- Closes the lower end of an upright vacuum tank and holds it on the deck of a glazing robot.
- Tank: steel tube, 120 mm outside and 114 mm inside, 220 mm high, welded on airtight.
- Deck: flat plate with two M8 threads, at (-72, -55) and (72, 55) mm from the tank's axis.
- The screws have 13 mm hexagon heads and are tightened from above, with the tank in place.
- Room on the deck: 190 x 180 mm, centred on the tank, the longer side along the first coordinate.
- Load: -70 kPa inside, many cycles a day, and the jolts of travel.
- Under a hood, but damp.
- 300 a year.

One plate can be both the tank's bottom and its flange, which saves a separate bracket and a seam. It is laser cut from S235, which welds readily to the tube.

The plate is 170 x 140 mm with 12 mm corners. The two screws stand on a diagonal, 90.6 mm from the axis. That leaves about 23 mm between a screw head's corner and the tube, enough for the weld and a socket. Two 9 mm holes are all the machining it needs.

Vacuum hardly loads it. As a loosely held disc of 114 mm, the 8 mm plate sees 1.24 x 0.07 x 57² / 8² = 4.4 MPa, so strength does not set the thickness.

CAD program (FreeCAD, mm):

```python
"""Tank foot."""

import FreeCAD as App
import Part
from FreeCAD import Vector

Z = Vector(0, 0, 1)
THIN = 8
CLEAR = {3: 3.4, 4: 4.5, 5: 5.5, 6: 6.6, 8: 9, 10: 11, 12: 13.5, 20: 21, 24: 25}  # clearance holes
TANK_D = 120
TANK_SCREWS = [(-72, -55), (72, 55)]


def centred(w, h, t, r):
    """A flat plate centred on the origin, with rounded corners."""
    box = Part.makeBox(w, h, t, Vector(-w / 2, -h / 2, 0))
    corners = [e for e in box.Edges if e.BoundBox.ZLength > t / 2]
    return box.makeFillet(r, corners)


def holes(points, d, t):
    """Through holes along z."""
    return [Part.makeCylinder(d / 2, t + 2, Vector(a, b, -1), Z) for a, b in points]


plate = centred(TANK_D + 50, TANK_D + 20, THIN, 12)
result = plate.cut(holes(TANK_SCREWS, CLEAR[8], THIN))
Part.show(result)
```
